A free-running idler steadies a row of 25 wafers from the side while they are spun. This job is its core, which carries a bought plastic sleeve between two bolted-on arms.

Measured from the front arm's inner face:

- The rear arm's inner face stands at 182.6 mm.
- Each arm holds a 683 bearing flush with that face: bore 3 mm, 3 mm wide, inner ring 4.28 mm outside, outer ring 4.68 mm inside.
- The sleeve, 6 mm outside and 5.06 mm inside, is glued on from 5.8 to 163.3 mm.
- The wafers press on it with 1.2 N in all, spread from 7.8 to 160.2 mm, and turn it at about 60 rpm.

The core may sag no more than 0.05 mm, must never be squeezed endwise between the arms, and must not rub on the outer rings. It runs dry in a clean room at 18 to 28 °C. Yearly need: 40.

Sag speaks for steel. A 5 mm bar of it under 1.2 N bends 5 x 1.2 x 182.6³ / (384 x 193 000 x 30.7) = 0.016 mm, well inside 0.05 mm. Stainless 303 turns cleanly and does not rust. Bar of 5 mm is bought to size, so only the ends are machined, and the sleeve slides over it with 0.06 mm for glue.

Each end has a 3 mm journal. The 5 mm body would rub on the outer ring, so a shoulder 4.2 mm in diameter and 0.8 mm long stands between them and touches the inner ring only.

The front shoulder meets its bearing. The rear one stops 0.4 mm short, which leaves end play when the arms are bolted on. The rear journal is therefore 3.4 mm long, against 3 mm in front, and still fills its bearing. Overall the core is 188.6 mm long, with 0.2 mm chamfers to lead the bearings on.

The model, in OpenSCAD:

```openscad
// Side idler core.

$fn = 96;

// Small bearing: 683
SMALL_BEARING_BORE = 3;
SMALL_BEARING_WIDE = 3;

IDLER_SHOULDER = [4.2, 0.8];  // diameter, length
IDLER_FLOAT = 0.4;  // between an idler's rear shoulder and its bearing
SIDE_CORE_D = 5;
FRONT_LEG_X = 234.7;  // rear face of the front leg
REAR_LEG_X = 417.3;  // front face of the rear leg

// Length of the first n steps.
function reach(steps, n) = n == 0 ? 0 : steps[n - 1][1] + reach(steps, n - 1);

// Revolves [diameter, length] steps about z, with both ends chamfered.
module turned(steps, start = 0, broken = 0.3) {
    points = [
        for (i = [0 : len(steps) - 1], end = [0, 1])
            [steps[i][0] / 2, start + reach(steps, i + end)]
    ];
    n = len(points);
    first = points[0][0];
    last = points[n - 1][0];
    z = points[n - 1][1];

    rotate_extrude()
        polygon(concat(
            [[0, start], [first - broken, start], [first, start + broken]],
            [for (i = [1 : n - 2]) points[i]],
            [[last, z - broken], [last - broken, z], [0, z]]
        ));
}

// Steps between two journals and their shoulders.
module idler_core(steps) {
    d = SMALL_BEARING_BORE;
    wide = SMALL_BEARING_WIDE;
    turned(
        concat(
            [[d, wide], IDLER_SHOULDER],
            steps,
            [IDLER_SHOULDER, [d, wide + IDLER_FLOAT]]
        ),
        start = -wide,
        broken = 0.2
    );
}

idler_core([[SIDE_CORE_D, REAR_LEG_X - IDLER_FLOAT - FRONT_LEG_X - 2 * IDLER_SHOULDER[1]]]);
```
